When our pool robot is lifted out, the water in its tray has to run off through the floor. When the pump runs, the same openings must stay shut, or it would suck in water there instead of through its inlets.

Each opening is a group in the 3 mm polycarbonate floor: a central hole of 4 mm, and six ports of 6 mm on a circle of 8 mm radius round it. The underside is flat and 24 mm above the pool floor. The valve must open under a few centimetres of water standing in the tray, and stay shut against up to 0.15 bar of suction from inside. Expect sand, chlorine, salt and sun. There are four groups in a robot, so 120,000 valves a year, fitted by hand.

An umbrella valve does this with one piece and no spring. The disc lies under the floor: suction pulls it against the ports, and standing water pushes its rim down.

The ports reach out to 11 mm radius. A disc of 26 mm diameter overlaps them by 2 mm all round. It is 2 mm thick at the stem, for a firm root, and thins to 0.7 mm at the edge, so that the rim lifts easily. Over the ports it is still about 1 mm thick, enough to span 6 mm at 0.15 bar.

The stem fills the 4 mm hole and is as long as the floor is thick. Above it, a bead of 5.2 mm holds the valve, and a tapered tip leads it through when pushed in by hand.

Silicone stays soft in pool water and sun. It is pressed in a two-part mould, and the bead strips out by stretching.

CAD program (OpenSCAD, mm):

```openscad
// Drain valve. An umbrella valve; its disc lies under z = 0.

$fn = 96;

WALL = 3;
VALVE_D = 26;
VALVE_STEM_D = 4;

stem = VALVE_STEM_D / 2;

module valve() {
    rotate_extrude()
        polygon([
            [0, -2],
            [3, -2],
            [4.5, -1.2],
            [VALVE_D / 2, -0.7],
            [VALVE_D / 2, 0],
            [stem, 0],
            [stem, WALL],
            [stem + 0.6, WALL],
            [stem + 0.6, WALL + 0.6],
            [1.2, WALL + 3.5],
            [0, WALL + 3.5]
        ]);
}

valve();
```
